Carrier for the switchgear in a steel wall box, fitted with its devices on the bench, then put in through the front opening, 191 x 211, and wired there. Datum: the middle of the box, x right, z up.

- Four M8 studs stand on the back wall at x = ±70.5, z = ±69. Flange nuts, 17.9 across, clamp the plate from behind and in front.
- A device rail is held by M5 screws at x = -62.4 and 47.4, z = 16. It runs from x = -103 to 80.
- A terminal block is held by M3 screws at x = 52, z = -42 and -73.
- Nuts on the wall lugs' screws, 17.9 across, sit at x = ±70, z = ±100 and must stay within reach of a socket.

The devices weigh about 0.7 kg. Plate and rail must be earthed through their nuts. The studs are welded by hand and may stand slightly off. Dry inside, may get warm. Quantity: 4,000 a year.

Everything mounts on one face, so a flat laser-cut plate without bends is enough. It is 1.9 mm DC01, powder coated, with the nut seats masked so that plate and rail are earthed through bare steel.

The bare plate is 179 mm wide, which passes the opening with 12 mm to spare. The rail stands 13.5 mm past its left edge, so the fitted plate is 192.5 mm wide, 1.5 mm too wide to go in straight. It goes in right edge first, tilted by 12°, which narrows it to 188.3 mm. At the studs it is 150 mm high. Only the middle 110 mm rises to 169 mm, so the plate stays 15 mm clear of the lug screws' nuts.

The stud holes are slots 9 mm wide, open to the top and bottom edges. They accept studs that were welded too far apart in height, and 0.5 mm a side across. The clamped flanges hold the plate, so the open ends cost nothing at this load.

Rail holes are 5.5 mm and block holes 3.4 mm. Five further 6 mm holes are spare.

The part in build123d (millimetres):

```python
"""Mounting plate, drawn flat about the box's middle: y here is the box's z, and z points to the front."""

from build123d import *

PLATE_T, PLATE_WIDE, PLATE_TALL, STUDS = 1.9, (179, 150), (110, 169), (141, 138)
SPARE_HOLE, SPARE_HOLES, SPARE_AT = 6, (141, 90), (14, -48)
RAIL_X = -7.5
RAIL_Z = 16
RAIL_SLOT = (15, 5.3)
RAIL_PITCH = 25
RAIL_SPAN = 4 * RAIL_PITCH + RAIL_SLOT[0] - RAIL_SLOT[1]  # the screws stand in the far ends of two slots and locate it
RAIL_SCREWS = [(RAIL_X + side * RAIL_SPAN / 2, RAIL_Z) for side in (-1, 1)]
BLOCK_AT = (37.5, -57.5)
EARS = [(14.5, 15.5), (14.5, -15.5)]
EAR_HOLE = 3.4
BLOCK_SCREWS = [(BLOCK_AT[0] + x, BLOCK_AT[1] + y) for x, y in EARS]
CUT = Mode.SUBTRACT


def grid(across, up):
    return [(i * across / 2, k * up / 2) for k in (1, -1) for i in (-1, 1)]


with BuildPart() as plate:
    for size, corner in (PLATE_WIDE, 5), (PLATE_TALL, 3.5):
        with BuildSketch() as field:
            Rectangle(*size)
            chamfer(field.vertices(), corner)
        extrude(amount=PLATE_T)
    with BuildSketch():
        for x, y in grid(*STUDS):
            SlotCenterPoint((x, 1.1 * y), (x, y), 9)
        with Locations(*grid(*SPARE_HOLES), SPARE_AT):
            Circle(SPARE_HOLE / 2)
        with Locations(*RAIL_SCREWS):  # for M5
            Circle(5.5 / 2)
        with Locations(*BLOCK_SCREWS):
            Circle(EAR_HOLE / 2)
    extrude(amount=PLATE_T, mode=CUT)

result = plate.part
```
